Needed: the lid of a rover's chassis box, on which the nylon hull stands. Forty a year.

Positions are from the middle of the box's top; x points rearward.

- Below: two side plates, top edges at y 76 to 86 each side, with M4 threads at y ±81 and x -72, -4, 28 and 88. End walls have their outer faces at x ±103.
- From x 96 rearward the plates rise above their top edges and must pass.
- Above: the hull's flat floor, held by the threads at x -72, -4 and 28. Behind x 60 it slopes up and away.
- Cables rise through slots in the hull's floor, 108 across by 14, at x -92 and 48. They must not rub on metal.
- Load: about 8 kg of hull and instrument, and a twist of 55 N·m between the side plates.
- Damp, with some mud.

With the open top closed, the chassis becomes a box that resists twist, so the lid runs from wall to wall: 206 x 172 mm. A flat 3 mm plate of 5052-H32 is enough. It is laser cut, deburred and powder coated, with no bends.

The rear corners are cut back to x 94 and y ±75, which clears the rising side plates.

Eight 4.5 mm holes match the threads. Six serve the hull's screws. The two at x 88 hold the lid by itself, and their heads have room because the hull's floor has already risen there.

The cable slots are 110 x 16 mm, 1 mm larger all round than those in the hull. The cables therefore lie against nylon and not against a cut metal edge. In front of the first slot a 3 mm strip remains, directly over the end wall.

CAD program (FreeCAD, mm):

```python
"""Saddle, the lid of the chassis box. x and y are the brief's; the box's top lies at z = 224."""

import FreeCAD as App
import Part
from FreeCAD import Vector

SHOULDER_Z = 175
SEAT_Y = 100  # PLATE_IN and PLATE_OUT are measured from here, outward positive
CLEAR = {2.2: 2.7, 2.5: 2.9, 2.9: 3.3, 3: 3.4, 3.5: 4.0, 4: 4.5}
PLATE_X = 100
PLATE_HIGH = 49
PLATE_IN, PLATE_OUT = -24, -14
PLATE_Y = SEAT_Y + (PLATE_IN + PLATE_OUT) / 2
CHASSIS_Y = SEAT_Y + PLATE_OUT
TOP_Z = SHOULDER_Z + PLATE_HIGH
PAN_T = 3
PAN_NOTCH_Y = 75
HULL_SCREWS_X = (-72, -4, 28)
SADDLE_SCREW_X = 88
WAYS_X, WAY_W, WAY_Y = (-92, 48), 14, 54  # slots that lead the cables up into the hull
KEEL = (-108, -88, 227)
BELLY_Z = KEEL[2]
SIDES = (-1, 1)


def drilled(places, d, depth):
    """Plain holes, down from each place."""
    return [Part.makeCylinder(d / 2, depth, place - Vector(0, 0, depth)) for place in places]


def prism(z, corners, amount, radius):
    """Extrudes an outline up from z, with round corners."""
    points = [Vector(x, y, z) for x, y in corners]
    outline = Part.Face(Part.makePolygon(points + points[:1]))
    solid = outline.extrude(Vector(0, 0, amount))
    upright = [e for e in solid.Edges if e.BoundBox.ZLength > amount / 2]
    return solid.makeFillet(radius, upright)


def hull_screws(z):
    return [Vector(x, side * PLATE_Y, z) for side in SIDES for x in HULL_SCREWS_X]


def saddle_screws():
    return [Vector(SADDLE_SCREW_X, side * PLATE_Y, BELLY_Z) for side in SIDES]


def cable_ways(z, depth, grow=0, places=WAYS_X):
    """The slots for the cables, down from z."""
    slots = []
    r = WAY_W / 2 + grow
    end = WAY_Y + grow
    straight = end - r
    for x in places:
        a, b = Vector(x + r, -straight, z), Vector(x + r, straight, z)
        c, d = Vector(x - r, straight, z), Vector(x - r, -straight, z)
        outline = Part.Wire([
            Part.LineSegment(a, b).toShape(),
            Part.Arc(b, Vector(x, end, z), c).toShape(),
            Part.LineSegment(c, d).toShape(),
            Part.Arc(d, Vector(x, -end, z), a).toShape(),
        ])
        slots.append(Part.Face(outline).extrude(Vector(0, 0, -depth)))
    return slots


end, lugs = PLATE_X + PAN_T, PLATE_X - 2 * PAN_T  # it closes the chassis from wall to wall, and clears the rising side plates
half = [(-end, CHASSIS_Y), (lugs, CHASSIS_Y), (lugs, PAN_NOTCH_Y), (end, PAN_NOTCH_Y)]
saddle = prism(TOP_Z, half + [(x, -y) for x, y in half[::-1]], BELLY_Z - TOP_Z, radius=2)
saddle = saddle.cut(drilled(hull_screws(BELLY_Z) + saddle_screws(), CLEAR[4], PAN_T))
saddle = saddle.cut(cable_ways(BELLY_Z, PAN_T, grow=1))  # wider than the hull's, so the cables lie against nylon

result = saddle
Part.show(result)
```
